- Holds a 300 g depth camera level on an open-topped plastic box, and must keep it from twisting on its single screw.
- Datum: the box's centre, at its rim; y to the rear, z up.
- Camera: foot 62 wide, 41 deep and 9 high, centred at y = -2, with an M6 thread in its middle. The screw comes from below. The camera's body overhangs from 18 above the foot's underside.
- Box: 49.26 wide inside at the rim, with 1° of draft and 2 mm walls. Two ribs extend its support to y = 21. Screws of 2.2 x 6.5, self-tapping, enter through both side walls at z = -7.
- Bumps: about 9 N at the camera's middle.
- 1,500 a year, dry rooms.

The seat is a 2.5 mm ABS plate, 60 x 48, with a lip in front and one behind. The lips stand 41.5 apart at the plate's top, so the 41 deep foot drops in with 0.5 of play and can hardly twist on its screw. The front lip rises 11.5 above the plate and the rear one 4.5; both stay below the camera's body at 18.

Two lugs, 10 wide and 12 deep, hang inside the box, 0.05 off its side walls at the rim. They are 4.7 thick, because the side screws have about 4.4 left after the wall.

Two mould halves form plate, lips and lugs, with 1° of draft on the lugs. They part at the underside and step up round the front lip's rounded ends. The 1.7 pilot holes run across the direction in which the mould opens. Drilling them afterwards saves two side cores. The M6 screw has a 6.6 hole.

The part in build123d (millimetres):

```python
"""Camera seat."""

import math
from functools import cache
from build123d import *

SIDES = (1, -1)  # left, right
CLEAR = {2: 2.2, 2.5: 2.7, 3: 3.4, 4: 4.5, 5: 5.5, 6: 6.6}  # clearance holes
SUPPORT = (52, 24)
SUPPORT_H = 36
SUPPORT_WALL = 2
SUPPORT_PIVOT = 29
DRAFT = 1
SEAT_PILOT = 1.7
SEAT, SEAT_T, SEAT_Y, LUG = (60, 48), 2.5, -2, (4.7, 10, 12)
SEAT_LIP, SEAT_REAR_LIP = (66, 3.3, 14), 7
UP = (Align.CENTER, Align.CENTER, Align.MIN)
FROM_BEND = (Align.CENTER, Align.MIN)
CUT = Mode.SUBTRACT


def both(*points):
    """The points, and their mirror images in x."""
    return [(s * x, y) for s in SIDES for x, y in points]


def seat_lip(side, wide, high):
    """A lip that keeps the camera's foot from turning, with its draft, before its ends are rounded."""
    with BuildPart(mode=Mode.PRIVATE) as lip:
        for z, thick in ((0, SEAT_LIP[1]), (high, SEAT_LIP[1] - 0.5)):
            with BuildSketch(Plane.XY.offset(z)):
                with Locations((0, SEAT_Y + side * (SEAT[1] - SEAT_LIP[1]) / 2)):
                    Rectangle(wide, thick)
        loft(ruled=True)
    return lip.part


def seat_moulding():
    inside = SUPPORT[0] / 2 - SUPPORT_WALL + SUPPORT_H * math.tan(math.radians(DRAFT)) - 0.05
    wide, _, high = SEAT_LIP
    front, rear = seat_lip(-1, wide, high), seat_lip(1, SEAT[0], SEAT_REAR_LIP)
    with BuildPart() as seat:
        add([front, rear])
        with BuildSketch(Plane.XZ):
            SlotOverall(wide, high, align=FROM_BEND)
        extrude(amount=SEAT[1], both=True, mode=Mode.INTERSECT)
        with Locations((0, SEAT_Y + SEAT_LIP[1] / 4)):
            Box(SEAT[0], SEAT[1] - SEAT_LIP[1] / 2, SEAT_T, align=UP)
        with BuildSketch():
            with Locations(*both((inside - LUG[0] / 2, 0))):
                Rectangle(*LUG[:2])
        extrude(amount=-LUG[2], taper=DRAFT)
        with Locations((0, SEAT_Y)):
            Cylinder(CLEAR[6] / 2, SEAT_T, align=UP, mode=CUT)
    return seat.part


@cache
def make_camera_seat():
    moulding = seat_moulding()
    with BuildPart() as seat:
        add(moulding)
        with Locations((0, 0, SUPPORT_PIVOT - SUPPORT_H)):
            Cylinder(SEAT_PILOT / 2, 2 * SUPPORT[0], rotation=(0, 90, 0), mode=CUT)
    return seat.part


result = make_camera_seat()
```
